This shaft guides the turning half of a drone's outrunner motor, at up to 6,000 rpm in rain. Measured up from the underside of the lower bearing, two 12 × 24 × 6 mm bearings start at 0 and 30 mm; the motor's bell has a 12.00 mm bore from 50 to 56 mm, and above it lies a propeller 4.4 mm thick with a 12.1 mm bore. An M5 screw from above, through a cap, draws propeller and bell down onto the shaft. The propeller pulls up with as much as 75 N, which the lower bearing must take, while landing shocks push down on the upper one. Torque goes from bell to propeller directly and not through this part. Yearly need: 1,200.

Since no torque passes through, the shaft can be hollow. A 9.5 mm bore from below leaves a 1.25 mm wall at the bearing seats. Type 303 stainless turns freely and needs no coating on its fits.

A 14 mm shoulder from 36 to 50 mm does two jobs: its lower face rests on the upper bearing and its upper face stops the bell. Above it the shaft is 12.04 mm, a press fit in the bell, and runs on to centre the propeller. The top is solid enough for an M5 thread 13 mm deep.

Upward pull goes through a circlip under the lower bearing. Its groove is 1.1 mm wide and 11.5 mm in diameter, so 75 N on 9.2 mm² of groove face is 8 MPa. The whole shaft is 63.5 mm long and is turned from bar.

The part in CadQuery (millimetres):

```python
"""Motor shaft. z points up, and the underside of the lower bearing is at z = 24."""

import cadquery as cq

BEARING_Z = (24, 54)
BELL_TOP = 76
HUB_Z = 80

MOTOR_SHAFT = [(4.75, 20.5), (5.5, 20.5), (6, 21), (6, BEARING_Z[1] + 6), (7, BEARING_Z[1] + 6), (7, BELL_TOP - 2), (6.02, BELL_TOP - 2), (6.02, HUB_Z + 3),
               (5.5, HUB_Z + 4), (2.5, HUB_Z + 4), (2.5, 71), (4.75, 69.65)]
MOTOR_GROOVE = (11.5, BEARING_Z[0] - 1.1, BEARING_Z[0])  # DIN 471, 12 x 1

d, start, end = MOTOR_GROOVE
groove = cq.Workplane("XY", origin=(0, 0, start)).circle(d / 2 + 2).circle(d / 2).extrude(end - start)

result = (
    cq.Workplane("XZ")
    .polyline(MOTOR_SHAFT)
    .close()
    .revolve(360, (0, 0, 0), (0, 1, 0))
    .cut(groove)
)
```
